- This ring closes the magnetic path round the twelve wound teeth of a servo motor and passes their torque to the housing.
- Measured from the shaft's axis, the tooth tips lie at radius 35.5 and are 6.4 wide there, flaring at 45° to 7.4 at radius 35.0. They are 30° apart.
- The coils' bobbins fill the slots out to 34.9. The ring goes on last, along the axis.
- Housing: aluminium bore of 80.00 mm, at most 0.03 less, shrunk on at 180 °C. It has a groove 3.6 wide and 0.85 deep, midway between two teeth.
- Flux along the ring: about 0.3 mWb from the magnets, at up to 250 Hz. Peak torque 8.92 N m.
- A stack is 53 mm long, of 106 sheets; 2,120,000 sheets a year.

The ring has two fits to make, one inside and one outside, so window and rim are cut at one stroke and run true to each other. The sheet is 0.5 mm M400-50A, bonded into a stack.

Inside, twelve seats 0.5 mm deep take the tooth tips and stop them from sliding sideways. They lie at 35.48, which is 0.02 under the tips. At 150 °C the ring grows by about 35.5 × 12e-6 × 130 = 0.055 mm in radius and drops over them. Between the seats the window is flat at 34.98, just clear of the bobbins.

Outside it measures 80.10 mm, for 0.10 to 0.13 mm of grip in the housing. A tab 3 mm wide and 0.4 high enters the groove, in case the grip should ever slip. The ring is thinnest at the slot corners, with 3.96 mm. There the magnets alone give 0.3 mWb/(3.96 × 53 mm²) = 1.4 T, which leaves room for the coils' field.

The part in CadQuery (millimetres):

```python
"""Stator yoke lamination."""

from math import cos, pi, radians, sin, tan
import cadquery as cq

SHEET = 0.5
TEETH = 12
STATOR_D = 80
SHRINK_FIT = 0.1
STATOR_TURN = 15
TOOTH_W = 7.4
YOKE_AT = 35
TOOTH_SEAT = 0.5
TOOTH_FIT = 0.02
TAB_W = 3
TAB_H = 0.4
TAB_ANGLE = 30
HALF_SLOT = tan(pi / TEETH)


def swung(point, angle):
    """A point turned about the shaft."""
    c, s = cos(radians(angle)), sin(radians(angle))
    return point[0] * c - point[1] * s, point[0] * s + point[1] * c


def all_round(half):
    """An outline from the upper half of one tooth pitch."""
    one = [(x, -y) for x, y in half[::-1]] + half
    return [swung(p, 360 * k / TEETH) for k in range(TEETH) for p in one]


YOKE_WINDOW = all_round([
    (YOKE_AT + TOOTH_SEAT - TOOTH_FIT, TOOTH_W / 2 - TOOTH_SEAT),
    (YOKE_AT - TOOTH_FIT, TOOTH_W / 2),
    (YOKE_AT - TOOTH_FIT, YOKE_AT * HALF_SLOT - 0.5),
])

tab = (
    cq.Workplane("XY")
    .rect(2 * TAB_H, TAB_W)
    .extrude(SHEET)
    .edges("|Z")
    .fillet(0.2)
    .translate(((STATOR_D + SHRINK_FIT) / 2, 0, 0))
    .rotate((0, 0, 0), (0, 0, 1), TAB_ANGLE - STATOR_TURN)
)
window = cq.Workplane("XY").polyline(YOKE_WINDOW).close().extrude(SHEET)

result = (
    cq.Workplane("XY")
    .circle((STATOR_D + SHRINK_FIT) / 2)
    .extrude(SHEET)
    .union(tab)
    .cut(window)
)
```
